A flow meter's display is read through an opening in the side of its round steel housing. The part asked for here is the clear cover of that opening.

Radii are from the housing's axis:
- The housing wall runs from 33 to 35 mm. The opening is a 46 mm circle wrapped on the outside.
- The display is 31.5 × 33.7 mm, with its face at 24.6 mm.
- The housing, with the cover already in it, slides lengthwise over internals that reach out to 30.3 mm.
- The outside should be flush, so that water and dirt do not collect.
- A thumb presses with 100 N. Warm air inside pushes outward with up to 25 N.
- IP67, from -10 to 70 °C.
- 2,000 a year.

The lasting load is outward, from warm air, so the window goes in from inside and a brim holds it. The brim is 54 mm across and laps about 4 mm under the steel, and the air presses it onto its adhesive bed.

Clear polycarbonate takes the thumb. As a flat clamped disc under a 12 mm thumb, the 1.8 mm pane sees 3 × 100 × 1.37 / (2π × 1.8²) × ln(21 / 6) = 25 MPa. Moulding gives the curve, brim and pane in one shot.

The pane is curved to the 35 mm radius and 44.4 mm across, which leaves a 0.8 mm joint for an elastic filler. Four pips, 1.5 mm across, hold the brim 0.6 mm off the steel and so set the bed's thickness.

The back is hollowed to leave a 1.2 mm side wall, like the 1.2 mm brim, so that no thick section sinks. The brim's inside lies at 31.2 mm and clears the internals by 0.9 mm.

CAD program (OpenSCAD, mm):

```openscad
// Window. It goes in from inside, so that the housing's warm air presses it onto its bond.

$fn = 192;
eps = 0.01;

SHELL_R = 35;  // tube DN 65 to EN 10357, whose bore is 66.7 at most
SHELL_WALL = 2;
SHELL_L = 88;
SHELL_IN = SHELL_R - SHELL_WALL;
BOARD_Y = 20;
WINDOW_D = 44.4;
PANE_T = 1.8;
BRIM_D = 54;  // the brim laps 4 under the shell, and its pips set the bond's thickness
BRIM_T = 1.2;
BOND = 0.6;
PIP_D = 1.5;
BRIM_R = SHELL_IN - BOND;

// A circle wrapped on a cylinder along x, as seen from above.
function wrapped_points(d, radius, count) = [
    for (k = [0 : count - 1])
        let (t = 360 * k / count)
        [d / 2 * cos(t), radius * sin(d / 2 * sin(t) / radius * 180 / PI)]
];

module wrapped_prism(d, radius = SHELL_R) {
    linear_extrude(height = radius + 5)
        polygon(wrapped_points(d, radius, $fn));
}

module curved_pane(inner, outer) {
    intersection() {
        rotate([0, 90, 0])
            difference() {
                cylinder(r = outer, h = SHELL_L, center = true);
                cylinder(r = inner, h = SHELL_L + 2 * eps, center = true);
            }
        children();
    }
}

module window_pips() {
    points = wrapped_points(BRIM_D - 2 * PIP_D, BRIM_R, 8);
    for (k = [1 : 2 : 7])
        translate(points[k])
            cylinder(d = PIP_D, h = SHELL_R);
}

module window() {
    difference() {
        union() {
            curved_pane(BRIM_R - BRIM_T, BRIM_R) wrapped_prism(BRIM_D, BRIM_R);
            curved_pane(BRIM_R - BOND, SHELL_R) wrapped_prism(WINDOW_D);
            curved_pane(BRIM_R - BOND, SHELL_IN) window_pips();
        }
        curved_pane(BOARD_Y, SHELL_R - PANE_T) wrapped_prism(WINDOW_D - 2 * BRIM_T);
    }
}

window();
```
